This core carries the magnets of a servo motor and returns their flux. Measure z from its front face, which seats against a shaft collar.

The shaft is 17.025 mm. Its key is 5 mm wide, 10 long with round ends, centred at z 7.25, and stands 2 mm proud. Ten arc magnets, each 14 mm wide, 20 long and about 3 thick, with an inner radius of 25.25, are glued on from z 0 to 20, one pole centred on the key. They slide on from the front and need spacing and an end stop. A band over them is 57 mm across; stay inside that.

A fixed bearing hub, 35 mm across, reaches in from the rear to z 16. The core must clear it by at least 1 mm and end before z 23. Peak torque is 4.8 N m at up to 3,000 rpm. The rotor is balanced by removing metal. 6,000 a year.

Ribs, keyway and recess all run along the axis, so pressing and sintering forms them together, and the steel also carries flux. Only the bore is ground.

The body is 50.4 mm across, which leaves 0.05 mm for glue under the magnets. Ten ribs, 1.5 mm wide and 1 mm high, space them and fix the poles to the keyway. A rear rim, 55 mm across and 1.5 mm thick, stops the magnets and gives metal to drill for balance. It stays inside the band's diameter.

The hub is 14.5 mm long. Behind it a 40 mm recess takes the bearing hub, with 1.5 mm of clearance at its floor and 2.5 mm round it. The ring left under the magnets is 5.2 mm thick.

The bore is 17 mm, so the shaft presses in with 0.025 mm. If the key took all the peak torque, 4.8 N m / 8.5 mm = 565 N would act on about 2 × 5 mm of flat side, or 56 MPa. The keyway is 2.3 mm deep, which clears the key's top.

The part in build123d (millimetres):

```python
"""Rotor core. stock: what the bore keeps for grinding."""

from build123d import *

CHAMFER, EDGE = 0.5, 0.3
SHEETS = 40
SHEET_T = 0.5
STACK_Z = 23
STACK_L = SHEETS * SHEET_T
CORE_D = 50.4
CORE_BORE = 17
CORE_HUB_L = 14.5
CORE_RECESS = 40
CORE_RIM_D, CORE_RIM_T = 55, 1.5  # stop for the magnets, and stock for balancing
CORE_RIB_W, CORE_RIB_H = 1.5, 1  # ribs that space the magnets, with one pole on the keyway
CORE_KEY = (5, 10, 3, 2.3, STACK_Z + CORE_HUB_L / 2)  # DIN 6885 A: width, length, depth in the shaft and in the hub, its middle from the motor's mounting face, which lies STACK_Z ahead of this core's front face
POLES = 10
ON_BASE = (Align.CENTER, Align.CENTER, Align.MIN)


def half_section(*points):
    """A profile to revolve, from (r, z) or (r, z, corner radius)."""
    with BuildSketch() as section:
        Polygon(*[p[:2] for p in points], align=None)
        for r, z, radius in [p for p in points if len(p) == 3]:
            fillet(section.vertices().sort_by_distance((r, z, 0))[0], radius)
    return Plane.XZ * section.sketch


def core_outline():
    with BuildSketch() as outline:
        Circle(CORE_D / 2)
        with PolarLocations(CORE_D / 2, POLES, 180 / POLES):
            RectangleRounded(2 * CORE_RIB_H, CORE_RIB_W, EDGE)
    return outline.sketch


def keyed_bore(bore, key, stock=0):
    with BuildSketch() as outline:
        Circle(bore / 2 - stock)
        Rectangle(bore / 2 + key[3], key[0], align=(Align.MIN, Align.CENTER))
    return outline.sketch


stock = 0

lead, end = CORE_BORE / 2 + EDGE, STACK_L + CORE_RIM_T
with BuildPart() as core:
    extrude(core_outline(), amount=STACK_L)
    with Locations((0, 0, STACK_L)):
        Cylinder(CORE_RIM_D / 2, CORE_RIM_T, align=ON_BASE)
    with Locations((0, 0, CORE_HUB_L)):
        Cylinder(CORE_RECESS / 2, end, align=ON_BASE, mode=Mode.SUBTRACT)
    revolve(half_section((0, 0), (lead + CHAMFER, 0), (lead, CHAMFER), (0, CHAMFER)), Axis.Z, mode=Mode.SUBTRACT)
    extrude(keyed_bore(CORE_BORE, CORE_KEY, stock), amount=end, mode=Mode.SUBTRACT)

result = core.part
```
